We need the wheel that a player turns to adjust the bow of a guitar neck. It is fixed on the end of a 5 mm threaded rod of structural steel, flush with the rod's end, and must pass on about 2 N·m either way.

Take the rod's end face and axis as datum. The wheel sits in a notch in the neck, 20.5 wide, with its floor 8.5 below the axis and its inner wall 6.5 behind the datum. The body's wall is 1.1 in front. The fingerboard's glue line is 7.5 above the axis, and the notch is open upward from there. That is the only way in, so the wheel is turned in steps with a thin steel bar, up to 135° each way. The rod creeps up to 0.3 mm each way along its axis over that range. The wheel is in sight and gets sweat on it. 4,000 a year.

Stainless 304 needs no plating in the open notch and welds to the steel rod. The wheel is turned from bar and parted off, then drilled in a jig.

It is 15 mm across, so it just reaches the glue line and clears the floor by 1 mm. At 5.5 mm long it leaves 1 mm behind it, more than the 0.3 mm of creep.

Six radial holes of 3 mm, 3.5 mm deep, give a fresh grip every 60°. Their floors are 1.4 mm apart; eight holes would leave only 0.3 mm.

A 1.5 mm chamfer around the 5 mm bore takes the weld, which can be dressed flush. Over that depth 2 N·m gives 800 N / (π × 5 × 1.5) = 34 MPa.

CAD program (FreeCAD, mm):

```python
"""Truss wheel."""

import FreeCAD as App
import Part
from FreeCAD import Vector

TRUSS_D = 5
WHEEL_D = 15
WHEEL_L = 5.5
SPOKES = 6
SPOKE_D = 3
SPOKE_DEPTH = 3.5
WELD_CHAMFER = 1.5


def spoke_holes():
    """Flat-bottomed holes that go in from the rim."""
    hole = Part.makeCylinder(
        SPOKE_D / 2,
        SPOKE_DEPTH + 1,  # 1 mm past the rim
        Vector(WHEEL_D / 2 - SPOKE_DEPTH, 0, WHEEL_L / 2),
        Vector(1, 0, 0),
    )
    return [hole.rotated(Vector(0, 0, 0), Vector(0, 0, 1), 360 * k / SPOKES) for k in range(SPOKES)]


wheel = Part.makeCylinder(WHEEL_D / 2, WHEEL_L)
rims = [e for e in wheel.Edges if isinstance(e.Curve, Part.Circle)]
wheel = wheel.makeChamfer(0.5, rims)

# Truss bore, with a 90 degree countersink at the bottom
wheel = wheel.cut(Part.makeCylinder(TRUSS_D / 2, WHEEL_L + 2, Vector(0, 0, -1)))
csk_r = TRUSS_D / 2 + WELD_CHAMFER
wheel = wheel.cut(Part.makeCone(csk_r, 0, csk_r))

for hole in spoke_holes():
    wheel = wheel.cut(hole)

result = wheel
Part.show(result)
```
